A toy insect walks on four legs, and this piece is one of the two that only stand still at its sides. It should look like a leaf-shaped leg that rises to the height of the toy's back, about 40 mm above its mount, and reaches some 30 mm outward. The mount is a lug with an upright 4.75 mm hole, 7.5 mm deep. From the hole's axis inward, a groove 1.6 mm wide, 3.6 mm long and 2.3 mm deep crosses its top face. The glass lies 16.5 mm below that face. Moving bolts pass 4.6 mm either side of the blade's middle plane, out to 3.3 mm beyond the hole's axis. A child pushes the piece in without tools and may pull the toy off the glass by it, with about 5 N at the outer edge. We need 200,000 a year.

Nothing moves here, so the shape follows the look, the grip and the mould. ABS is stiff enough and bends for a click. The mould parts in the blade's own plane. Pockets from both sides leave a 1 mm web, which saves plastic and avoids sink marks in a leaf 16 mm wide. The inner frame is 5 mm thick, so it passes between the moving bolts with about 2 mm each side.

The peg does two jobs. Its top 2.2 mm is solid and takes the leverage: 5 N × 31 mm = 155 N mm, or about 15 MPa on a 4.7 mm round section. Below that, a 2.5 mm slit leaves two long prongs that click under the lug. They bend 0.25 mm on the way in, at roughly 1.3 % strain. A key in the lug's groove stops the blade from turning. Its lowest point stays 13.3 mm below the lug's face, 3 mm off the glass.

The part in CadQuery (millimetres):

```python
"""Middle blade. x, the r of the lists, runs outward and z up. The axis of the lug's hole is at x = -12, the lug's top face at z = 16.1 and the glass at z = -0.4."""

from math import radians, tan
import cadquery as cq

GEARBOX_Z = 21
DRAFT = 0.6
LEAD_IN = 0.3
LUG_X = 18.1
LUG_BORE = 4.75
LUG_TOP = -4.5
LUG_BOTTOM = -12
KEY_W, KEY_L, KEY_H = 1.6, 3.6, 2.3  # a blade's key in the lug's neck
BLADE_UPPER = [(38, 11.8, 4, 8.1), (42, 9.8, 4, 6.9), (46, 7.4, 3.3, 5.5), (50, 4.7, 1.9, 4.1), (54, 1.6, -0.3, 2.6), (57.2, -1.1, -2.3, 1.4)]  # z, ridge r, back r, half width
BLADE_LOWER = [(2.8, 19.4, 18.1, 1.7), (10, 19.2, 17.2, 3.5), (18, 18.3, 15.2, 5.4), (26, 16.4, 11.9, 7.1), (32, 14.4, 8.3, 7.9), BLADE_UPPER[0]]
RIDGE, WEB, FRAME = 1.9, 0.5, 2.5
SPINE, SPINE_R = 1.55, 68
BLADE_POCKETS = [  # the first two corners lie along the spine
    [(8.7, 41.7), (3.3, 50.3), (5.1, 43.3)],
    [(11.6, 35.7), (9.5, 40), (5.2, 41.9), (5.3, 38.6)],
    [(13.9, 30.1), (12.3, 34), (6.3, 36.8), (9.4, 32.4)],
    [(15.7, 24.4), (14.5, 28.4), (10.6, 30.4), (13.2, 26.4)],
    [(17.4, 16), (16.2, 22.5), (14.3, 24)],
]
KEEL, KEEL_WINDOW = [(8.9, 33), (9.6, 20.2), (13, 16), (15.8, 12), (18, 7.5), (17, 17), (13.5, 26)], [(10.6, 26.2), (10.8, 20.6), (14.6, 16), (12.9, 21.4)]
FRAME_TOP = [(7.6, 34.5), (4.9, 38.4), (0.5, 25.2), (-2, 25.2), (-6.2, 40.1), (-7.9, 39.8), (-10.3, 32.6)]
FRAME_POCKETS = [
    [(-7.05, 38.8), (-8.9, 33.1), (-5.5, 33)],
    [(-5.5, 31.9), (-9.2, 32), (-9.4, 28)],
    [(-4.7, 30.6), (-9, 26.4), (-3.4, 26.1)],
    [(3.2, 29.6), (2, 26.1), (6.3, 25.4), (6.4, 27.3)],
    [(3.8, 30.7), (6.4, 28.7), (6.5, 32.4), (5, 34.2)],
]
MIDDLE_POCKETS = [[(-3.4, 25), (-8.8, 25.3), (-7, 20.2)], [(-1.9, 24.1), (-6.9, 17.6), (-2, 17.6), (0.8, 18.1)], [(-0.6, 24), (2.3, 18.3), (4.9, 20.4), (6.1, 24.3), (1.8, 24.6)]]
ARM_Z = (27.3, 32.6)
MIDDLE_X, MIDDLE_LIFT = 30.1, 0.4  # the middle blades' origin: out from the toy's middle, and up from the glass
PEG_SOLID, PEG_SLIT, PEG_BARB = 2.2, 2.5, 0.25  # their pegs: a solid root takes the blade's leverage, two long prongs click under the lug


def outline(points):
    return cq.Workplane("XY").polyline(points).close().val()


def drafted(wire, start, depth, draft):
    """Stands an outline (x, z) up at y = start and extrudes it along y, with draft and sharp corners."""
    end = wire.offset2D(-abs(depth) * tan(radians(draft)), "intersection")[0]
    near, far = (cq.Location(cq.Plane((0, y, 0), (1, 0, 0), (0, -1, 0))) for y in (start, start + depth))
    return cq.Workplane(obj=cq.Solid.makeLoft([wire.moved(near), end.moved(far)]))


def turned(points, x=0.0):
    """A body of revolution from its outline (r, z), about an upright axis at x."""
    return cq.Workplane("XZ", origin=(x, 0, 0)).polyline(points).close().revolve(360, (0, 0), (0, 1))


def blade_section(z, ridge, back, half):
    """A leaf's section: a narrow spine outside, bulging cheeks, and a wide back."""
    crest, spine, land = min(RIDGE, half * 0.75), min(SPINE, (ridge - back) * 0.42), min(0.9, (ridge - back) * 0.36)
    edges = []
    for way in (-1, 1):
        top, side = cq.Vector(ridge - spine, way * crest, z), cq.Vector(back + land, way * half, z)
        bulge = (top + side) * 0.5 + (side - top).cross(cq.Vector(0, 0, way * 0.04))
        edges.append(cq.Edge.makeThreePointArc(top, bulge, side))
        for corners in (
            [cq.Vector(ridge, 0, z), cq.Vector(ridge - 0.08 * crest, way * crest * 0.8, z), top],
            [side, cq.Vector(back + 0.05, way * (half - 0.3), z), cq.Vector(back - 0.03 * half, 0, z)],
        ):
            edges += [cq.Edge.makeLine(a, b) for a, b in zip(corners, corners[1:])]
    return cq.Wire.assembleEdges(edges)


def blade_tip(rows):
    return cq.Workplane(obj=cq.Solid.makeLoft([blade_section(*row) for row in rows]))


def pockets(body, shapes, web=WEB):
    for points in shapes:
        for way in (-1, 1):
            body = body.cut(drafted(outline(points), way * web, way * FRAME, -1))
    return body


def blade_pocket(points):
    return (
        cq.Workplane("XY")
        .moveTo(*points[0])
        .radiusArc(points[1], -SPINE_R)
        .polyline(points[2:], includeCurrent=True)
        .close()
        .val()
    )


def blade_pockets(body):
    for points in BLADE_POCKETS:
        for way in (-1, 1):
            body = body.cut(drafted(blade_pocket(points), way * WEB, way * BLADE_UPPER[0][3], -DRAFT))
    return body


def plate(points, half):
    return drafted(outline(points), 0, half, DRAFT).union(drafted(outline(points), 0, -half, DRAFT))


def blade():
    leaf = blade_tip(BLADE_LOWER).union(blade_tip(BLADE_UPPER)).union(plate(KEEL, FRAME - 0.6))
    return pockets(leaf, [KEEL_WINDOW], web=0)


seat, under = (GEARBOX_Z + z - MIDDLE_LIFT for z in (LUG_TOP, LUG_BOTTOM - 0.05))
peg, r = LUG_X - MIDDLE_X, LUG_BORE / 2 - 0.03
barb, tip, heel = LUG_BORE / 2 + PEG_BARB, under - 1.3, peg - KEY_L + 0.1

leg = plate([*FRAME_TOP, (-10.6, ARM_Z[0]), (-8.3, seat + 3.6), (heel, seat + 3.6), (heel, seat), (-7.5, seat), (2.4, seat + 0.4), (6, 19.6), (7.5, 25)], FRAME)
leg = pockets(leg, FRAME_POCKETS + MIDDLE_POCKETS)
leg = blade_pockets(leg.union(blade()))

# key against turning
key = (
    cq.Workplane("XZ")
    .polyline([(heel, seat - KEY_H + 0.1), (peg, seat - KEY_H + 0.1), (peg, seat + 0.1), (heel, seat + 0.1)])
    .close()
    .extrude(KEY_W / 2 - 0.05, both=True)
)
shank = turned([(0, tip), (r - LEAD_IN, tip), (r, under - 0.5), (r + (seat - under) * tan(radians(DRAFT)), seat + 0.1), (0, seat + 0.1)], peg)
barbs = turned([(0, tip), (r - LEAD_IN, tip), (barb, under - 0.35), (barb, under - 0.1), (r - 0.1, under + 0.05), (0, under + 0.05)], peg).intersect(
    cq.Workplane("XY", origin=(peg, 0, 0)).box(6, 2, seat, centered=(True, True, False))
)
slit = (
    cq.Workplane("XZ", origin=(peg, 0, seat - PEG_SOLID - (seat - tip) / 2))
    .rect(PEG_SLIT, seat - tip)
    .extrude(FRAME, both=True)
    .edges("|Y")
    .fillet(0.8)
)

result = leg.union(key).union(shank).union(barbs).cut(slit)
```
